Design the inner frame of an SC fibre plug: it holds the sprung ferrule and is what the adapter latches on to. 20,000 a year.

All positions are behind the plug's front face.
- Adapter: its sleeve needs a 4.9 to 4.8 mm bore, 5.4 mm deep. Its hooks, left and right, need ridges 6.8 mm across ending at 5.4 mm and a 5.5 mm neck behind.
- Ferrule: 2.5 mm, in a hub 4.1 mm across that rests at 6.2 mm and slides back 2 mm. The hub's top slot is 1 mm wide, its floor 1.6 mm above the axis; it must not turn.
- Spring holder, inserted from behind: 4.7 mm across from 11.7 mm, with two side barbs 5.6 mm across and 3.4 mm wide at 18.8 to 20.4 mm. The spring pushes it back with up to 17 N.
- Outer grip: 6.0 x 5.7 mm bore at the front, its corners bevelled 1.2 mm, widening 0.6° a side; 4.1 mm wide side windows, whose rear edges at 10.4 mm must push the frame forward. When pulled, the grip first slides back 2 mm on the frame to free the hooks; then the windows' front edges, at 2.4 mm before the pull, must draw the frame out by its ridges.

The frame is moulded in PBT-GF30 with a core from each end. The cores meet at a 0.8 mm cross wall, which is the hub's front stop.

At top and bottom the nose wall would be only 0.3 mm thick, too thin to fill, so it is left open 2.5 mm wide there. Ridges and lugs are 3.9 mm wide, to slide in the grip's windows.

A 0.8 mm key in the rear bore enters the hub's slot; its tapered end finds the slot at assembly.

The barbs stand 0.35 mm proud of the rear bore. A 3 mm split from 9.7 mm back leaves two legs that spring over them: 1.5 x 1.5 x 0.35 / 10.7² = 0.7% strain. The barbs then drop into windows in the legs, and the surrounding grip keeps the legs from opening. The split's root is round and wide, because the melt fronts meet there; that joint must be tested.

The part in FreeCAD (millimetres):

```python
"""SC frame."""

import FreeCAD as App
import Part
from FreeCAD import Vector
from math import radians, sqrt, tan

DRAFT, BORE_DRAFT = 0.6, 0.5
SLOPE, BORE_SLOPE = (tan(radians(angle)) for angle in (DRAFT, BORE_DRAFT))
PLAY = 0.2
OVERTRAVEL = 0.3  # a barb goes so far past its catch before its piece seats
GRIP_W = 8.95
GRIP_H = 7.35
LATCH_W = 4.1
STROKE = 2  # of the grip and of the ferrule
FRAME_W, FRAME_H, FRAME_L, FRAME_CORNER, SPLIT_W, SPLIT_Z = 5.8, 5.5, 22, 1.1, 3, 9.7
NOSE_D, NOSE_DEPTH, NOSE_GAP, CROSS_HOLE = 4.9, 5.4, 2.5, 2.9
RIDGE_Z, SHOULDER_Z, RIDGE_X, NECK_X = 4.4, 5.4, 3.4, 2.75
LUG_Z, LUG_END, LUG_X = 7.8, 10.4, 3.55
HUB_Z = 6.2
HUB_L = 3.5
HUB_BORE = 4.3
KEYWAY_W, KEYWAY_Y = 1, 1.6
SPRING_Z = HUB_Z + HUB_L
CAN_Z = SPRING_Z + STROKE
CAN_SEAT = 4.75
BARB_Z = 18.8
BARB_END = 20.4
BARB_FLATS = 3.4


def octagon(width, height, corner, z):
    """The outline of a rectangle with bevelled corners."""
    x, y = width / 2, height / 2
    upper = [(x, y - corner), (x - corner, y), (corner - x, y), (-x, y - corner)]
    points = [Vector(u, v, z) for u, v in upper + [(-u, -v) for u, v in upper]]
    return Part.makePolygon(points + points[:1])


def bar(profile, start, length):
    """A prism along y from its (x, z) corners."""
    points = [Vector(x, start, z) for x, z in profile]
    return Part.Face(Part.makePolygon(points + points[:1])).extrude(Vector(0, length, 0))


def turned(*profile):
    """A round piece from its (diameter, z) corners."""
    points = [Vector(d / 2, 0, z) for d, z in profile]
    face = Part.Face(Part.makePolygon(points + points[:1]))
    return face.revolve(Vector(0, 0, 0), Vector(0, 0, 1), 360)


def nose_core(diameter, depth, hole, wall_end):
    """The room for the adapter's sleeve, and the ferrule's hole in the cross wall."""
    return turned((0, 0), (diameter, 0), (diameter - 2 * depth * BORE_SLOPE, depth), (hole, depth), (hole, wall_end), (0, wall_end))


def split(width, root, mouth):
    """A drafted slit right through along y, round at its root."""
    centre = root + width / 2
    flare = width / 2 + (mouth - centre) * SLOPE
    y = -GRIP_H / 2
    left, right = Vector(-width / 2, y, centre), Vector(width / 2, y, centre)
    sides = Part.makePolygon([left, Vector(-flare, y, mouth), Vector(flare, y, mouth), right])
    arc = Part.Arc(right, Vector(0, y, root), left).toShape()
    return Part.Face(Part.Wire(sides.Edges + [arc])).extrude(Vector(0, GRIP_H, 0))


def sc_cores():
    """The frame's two rooms: the nose, and the keyed, split bore for hub and spring holder."""
    shoulder, key, key_end = CAN_Z - OVERTRAVEL, (KEYWAY_W - PLAY) / 2, SPLIT_Z - 0.5
    # Inside the grip, the nose is open where its wall would be too thin to fill
    half = NOSE_GAP / 2
    top = half - NOSE_DEPTH * SLOPE
    gap = bar([(-half, 0), (half, 0), (top, NOSE_DEPTH), (-top, NOSE_DEPTH)], -GRIP_H / 2, GRIP_H)
    nose = nose_core(NOSE_D, NOSE_DEPTH, CROSS_HOLE, HUB_Z).fuse(gap)
    rear = turned(
        (0, HUB_Z),
        (HUB_BORE, HUB_Z),
        (HUB_BORE + 2 * (shoulder - HUB_Z) * SLOPE, shoulder),
        (CAN_SEAT, shoulder),
        (CAN_SEAT + 2 * (FRAME_L - shoulder) * BORE_SLOPE, FRAME_L),
        (0, FRAME_L),
    )
    # The key's tapered end finds the hub's keyway
    key_bar = bar(
        [
            (-key, HUB_Z), (key, HUB_Z), (key, key_end - 0.5),
            (key / 3, key_end), (-key / 3, key_end), (-key, key_end - 0.5),
        ],
        KEYWAY_Y + PLAY / 2,
        1,
    )
    return nose, rear.cut(key_bar).fuse(split(SPLIT_W, SPLIT_Z, FRAME_L))


x = FRAME_W / 2
growth = FRAME_L * SLOPE
frame = Part.makeLoft(
    [
        octagon(FRAME_W, FRAME_H, FRAME_CORNER, 0),
        octagon(FRAME_W + 2 * growth, FRAME_H + 2 * growth, FRAME_CORNER + (2 - sqrt(2)) * growth, FRAME_L),
    ],
    True,  # solid
    True,  # ruled
)

# The adapter's hooks drop into the neck behind the ridges; the lugs snap into the grip
width = LATCH_W - PLAY
ridge = bar(
    [(NECK_X, RIDGE_Z), (RIDGE_X, RIDGE_Z), (RIDGE_X, SHOULDER_Z), (NECK_X, SHOULDER_Z)],
    -width / 2,
    width,
)
lug = bar(
    [(NECK_X, LUG_Z), (x, LUG_Z), (LUG_X, LUG_END - 0.8), (LUG_X, LUG_END), (NECK_X, LUG_END)],
    -width / 2,
    width,
)
for latch in (ridge, lug):
    frame = frame.fuse(latch).fuse(latch.mirror(Vector(0, 0, 0), Vector(1, 0, 0)))
for left in (NECK_X, -NECK_X - FRAME_W):
    neck = Part.makeBox(FRAME_W, GRIP_H, LUG_Z - SHOULDER_Z, Vector(left, -GRIP_H / 2, SHOULDER_Z))
    frame = frame.cut(neck)

for core in sc_cores():
    frame = frame.cut(core)

# Windows for the spring holder's barbs
windows = Part.makeBox(
    GRIP_W,
    BARB_FLATS + PLAY,
    BARB_END - BARB_Z + OVERTRAVEL,
    Vector(-GRIP_W / 2, -(BARB_FLATS + PLAY) / 2, BARB_Z - OVERTRAVEL),
)
result = frame.cut(windows).removeSplitter()
Part.show(result)
```
